On each side of a transport robot a rocker carries a drive wheel and a caster, and swings up to 5° about a fixed 16 mm pin. This part is the rocker's hub on that pin. Measured outward from the frame's side plate, the pin is held at 0 and at 50 mm, and the rocker's 12 mm steel plate lies from 9 to 21 mm. The wheel pushes up with 820 N at 117 mm, the caster with 900 N at 17 mm. Two bought flanged bronze bushes run on the pin: 20 mm outside, body 14 mm long, flange 24 x 2 mm. The plate's nearest edge is 28 mm from the pin. Make 1,000 a year.

The wheel hangs far outboard, so the bushes must stand as far apart as the 50 mm gap allows. Two flanges take 4 mm and 1 mm is left as play, which gives a boss 45 mm long. The bushes' middles are then 33 mm apart. The loads leave a couple of about 68 N m, or 2.1 kN on each bush, and with its share of the direct load the outer one carries 2.9 kN. On 16 x 16 mm that is about 11 MPa.

The boss is turned from S235 tube, 32 mm outside and 20 mm inside, and welded into the rocker plate. The 6 mm wall backs the pressed bushes and takes the weld. Welding pulls the bore out of round, so the seat is reamed afterwards. Both ends have 0.5 mm lead-ins for pressing.

CAD program (build123d, mm):

```python
"""Pivot boss. The pin runs along z, outward; z = 0 is the boss's inner end, 2.5 mm out from the frame's side plate."""

from build123d import *

LEAD_IN = 0.5
BOSS = (32, 20, 45)


def outline(points):
    """A face through points (u, v) or (u, v, corner radius)."""
    face = Face(Wire.make_polygon([p[:2] for p in points]))
    for p in points:
        if len(p) > 2 and p[2]:
            face = face.fillet_2d(p[2], [face.vertices().sort_by_distance((*p[:2], 0))[0]])
    return face if face.normal_at().Z > 0 else -face


def turned(profile, mode=Mode.ADD):
    """A profile of (radius, z) revolved about z."""
    return revolve(Plane.XZ * outline(profile), Axis.Z, mode=mode)


def sleeve_profile(outer, inner, length, lead=LEAD_IN):
    """The outside and the bore of a ring with broken edges."""
    return [[(d / 2 + k, 0), (d / 2, lead), (d / 2, length - lead), (d / 2 + k, length)] for d, k in ((outer, -lead), (inner, lead))]


def sleeve(outer, inner, length, lead=LEAD_IN):
    outside, inside = sleeve_profile(outer, inner, length, lead)
    with BuildPart() as part:
        turned(outside + inside[::-1])
    return part.part


result = sleeve(*BOSS)
```
